Fixes a centrifuge drum on its upright shaft, in the path of the slurry that is fed from above. Heights are from the flat top of the drum's hub.

- Hub: top 21 mm across, with a 12 mm bore that runs straight for 13.5 mm. Outside, the hub is a cone of 30° a side, widening downwards.
- Shaft: M8 × 1.25 right-hand thread, its tip level with the hub's top; 10 mm of it is to be engaged.
- Tightened with a 13 mm socket to 6 N m, at most 8 N m.
- Slurry must not reach the thread, and should run off smoothly on to the hub.
- Washed with water or ethanol, autoclaved at 121 °C.
- Quantity: 150 a year.

The shaft's tip ends level with the hub, so the thread has to be met inside the bore. An 11.8 mm sleeve reaches 10 mm down, with 0.1 mm of clearance all round. At 8 N m the pull is about 8 / (0.2 × 0.008) = 5 kN. Over the sleeve's 59 mm² outside the thread that is 85 MPa, which is light work for 17-4PH, and the steel stands the washing.

The nut is turned from bar and tapped blind. The thread is 12 mm deep and the drilling 16 mm, which gives the tap room and leaves the top closed by 2.8 mm of metal.

A flat collar seats on the hub and shuts the bore, metal on metal. Above a 0.3 mm upright edge, its flank carries on the hub's 30° cone, and a 0.6 mm fillet leads into the hexagon. The flats are 6.2 mm tall and end above that fillet, so the cutter never touches the collar. The corners are turned down to 14 mm.

The model, in CadQuery:

```python
"""Cap nut."""

from math import cos, radians, tan
import cadquery as cq

EDGE = 0.4
DRILL_POINT = tan(radians(20)) / 2  # length of a 140 degree point, in diameters
HUB_TOP_D = 21
CONE_SLOPE = tan(radians(30))
HUB_BORE_D = 12
NUT_H = 10
NUT_D = 14
NUT_FLATS = 13  # for an ISO 272 socket
FLATS_H = 6.2
NUT_ROOT_R = 0.6
COLLAR_H = 3
COLLAR_LAND = 0.3
COLLAR_D = HUB_TOP_D - 2 * COLLAR_LAND * CONE_SLOPE
COLLAR_TOP_D = HUB_TOP_D - 2 * COLLAR_H * CONE_SLOPE
SLEEVE_D, SLEEVE_L = HUB_BORE_D - 0.2, 10
SHAFT_D = 8
NUT_CORE_D, NUT_MOUTH_D, NUT_TAP_H, NUT_DRILL_H = 6.8, 8.6, 12, 16


def drilled_hole(d, depth):
    """The room that a 140 degree drill leaves under z = 0."""
    return (
        cq.Workplane("XZ")
        .polyline([(0, 0), (0, -depth - d * DRILL_POINT), (d / 2, -depth), (d / 2, 0)])
        .close()
        .revolve(360, (0, 0, 0), (0, 1, 0))
    )


core = (
    drilled_hole(NUT_CORE_D, NUT_DRILL_H)
    .rotate((0, 0, 0), (1, 0, 0), 180)
    .translate((0, 0, -SLEEVE_L))
)
flats = (
    cq.Workplane("XY", origin=(0, 0, NUT_H))
    .circle(NUT_D)
    .polygon(6, NUT_FLATS / cos(radians(30)))
    .extrude(-FLATS_H)
)
nut = (
    cq.Workplane("XZ")
    .moveTo(0, -SLEEVE_L)
    .lineTo(SLEEVE_D / 2 - EDGE, -SLEEVE_L)
    .lineTo(SLEEVE_D / 2, -SLEEVE_L + EDGE)
    .lineTo(SLEEVE_D / 2, 0)
    .lineTo(COLLAR_D / 2, 0)
    .lineTo(COLLAR_D / 2, COLLAR_LAND)
    .lineTo(COLLAR_TOP_D / 2, COLLAR_H)
    .lineTo(NUT_D / 2 + NUT_ROOT_R, COLLAR_H)
    .tangentArcPoint((-NUT_ROOT_R, NUT_ROOT_R))
    .lineTo(NUT_D / 2, NUT_H - EDGE)
    .lineTo(NUT_D / 2 - EDGE, NUT_H)
    .lineTo(0, NUT_H)
    .close()
    .revolve(360, (0, 0, 0), (0, 1, 0))
    .cut(flats)
    .faces("<Z")
    .workplane(origin=(0, 0, -SLEEVE_L))
    .cskHole(SHAFT_D, NUT_MOUTH_D, 90, NUT_TAP_H)
    .cut(core)
)

result = nut
```
